Room air for a chiller's condenser, about 150 m³/h on each side, enters through a removable door that keeps fingers out and carries a dust filter. In mm, from the sill and centreline of its opening, which is 233.2 wide and 314 high in a 1.21 thick steel side, the door stands on the sill, lies flush with the side and tilts out at the top; two latch bodies of 39.8 × 21.4 snap into it at height 284, 86 to each side, and stops lap 5.4 behind its upright edges. A 220 × 250 × 12 foam filter lies behind it, centred at height 136, in two rails 128 long whose flat feet cover heights -6 to 11 and 261 to 278; each machine has two doors, so 6,000 are made a year.

Air must pass and fingers must not, so the door has 98 slots of 22.5 × 7 mm; a 12 mm test finger cannot enter. Together they open 98 × 22.5 × 7 = 15,400 mm², and 150 m³/h passes them at about 2.7 m/s. The slots cover 200 × 236 mm, inside the filter's outline, so no slot lets air round the foam. The plain bands above and below them are where the rails' feet are spot welded. I punch the door from 1.21 mm steel, bend it and powder coat it, which matches the side it sits in. The top edge is folded back 9 mm to stiffen it above the latches. As the door tilts on the sill, the fold's rear corner rises about 0.1 mm, and the 1 mm gap above the door clears it. The latch openings are 40.2 × 21.8 mm, 0.4 mm larger than the bodies.

CAD program (CadQuery, mm):

```python
"""Door. Y runs up, with the opening's sill at Y = 51 and its centreline at X = 0; the outer face is at Z = 0."""

import cadquery as cq

T = 1.21  # all sheet steel; the inside radius of bends is the same
DOOR_W = 232
DOOR_SILL = 51
DOOR_TOP = 364
DOOR_LIP = 9
VENT, VENT_PITCH, VENT_COUNT, VENT_Z = (22.5, 7), (29.5, 17.6), (7, 14), 187
LATCH_X = 86
LATCH_Z = 335
LATCH_CUT = (40.2, 21.8)

door = (
    cq.Workplane("YZ")
    .moveTo(DOOR_SILL, 0)
    .lineTo(DOOR_TOP - 2 * T, 0)
    .tangentArcPoint((DOOR_TOP, -2 * T), relative=False)
    .lineTo(DOOR_TOP, -DOOR_LIP)
    .lineTo(DOOR_TOP - T, -DOOR_LIP)
    .lineTo(DOOR_TOP - T, -2 * T)
    .tangentArcPoint((DOOR_TOP - 2 * T, -T), relative=False)
    .lineTo(DOOR_SILL, -T)
    .close()
    .extrude(DOOR_W / 2, both=True)
)

vents = (
    cq.Workplane("XY", origin=(0, VENT_Z, 0))
    .rarray(*VENT_PITCH, *VENT_COUNT)
    .rect(*VENT)
    .extrude(-T)
)
latches = (
    cq.Workplane("XY")
    .pushPoints([(-LATCH_X, LATCH_Z), (LATCH_X, LATCH_Z)])
    .rect(*LATCH_CUT)
    .extrude(-T)
)

result = door.cut(vents).cut(latches)
```
